Design the bearing for a swinging steel rod eye, 5.5 mm thick with an 8 mm bore. Datum is the flat side of an aluminium block, 13 mm wide. An M5 screw passes through the block, enters from the far side and stands out square to the datum.

Your part sits on that screw and must also draw it tight against the block. The eye swings up to 45° each way. Beyond it a nut on the same screw is run down until the eye just moves freely. That nut must never land on your part, even after wear.

The rod pushes and pulls with 40 N, which also tips the eye with 0.4 N m. The joint is greased and works indoors. 120 a year, 12 in each robot.

Steel swinging on steel under grease would scuff, so the bush is phosphor bronze. Tapped M5 right through, it serves as the screw's nut and pulls its own flange tight on the block.

The flange is 11 mm across and 0.8 mm thick. It keeps the eye off the block and, with the nut opposite, takes the 0.4 N m of tipping. The journal is 7.96 mm, for 0.04 mm of play in the eye. The 40 N presses on about 4.6 mm of its length, so 40/(7.96 × 4.6) = 1.1 MPa.

At 5.9 mm overall, the bush ends 0.4 mm below the eye's outer face. The nut therefore meets the eye first and can follow up to 0.4 mm of wear, counted over flange, eye and nut together. The worn parts must be changed before that is used up, or the nut lands on the bush. Journal, flange and thread are cut in one chucking, which keeps them square to each other.

CAD program (OpenSCAD, mm):

```openscad
// Pivot bush.

$fn = 96;

RUN = 0.04;  // off a journal that turns in its eye
BREAK = 0.3;  // edge break on small pieces
PIN = 5;
BUSH_D = 8;
BUSH_FLANGE_D = 11;
BUSH_FLANGE = 0.8;
BUSH_SHORT = 0.4;
EYE_T = 5.5;
BUSH_L = BUSH_FLANGE + EYE_T - BUSH_SHORT;

// The half section, as (radius, z) points.
PIVOT_BUSH = [
    [BUSH_FLANGE_D / 2, 0],
    [BUSH_FLANGE_D / 2, BUSH_FLANGE],
    [(BUSH_D - RUN) / 2, BUSH_FLANGE],
    [(BUSH_D - RUN) / 2, BUSH_L - BREAK],
    [(BUSH_D - RUN) / 2 - BREAK, BUSH_L],
    [PIN / 2, BUSH_L],
    [PIN / 2, 0]
];

rotate_extrude()
    polygon(PIVOT_BUSH);
```
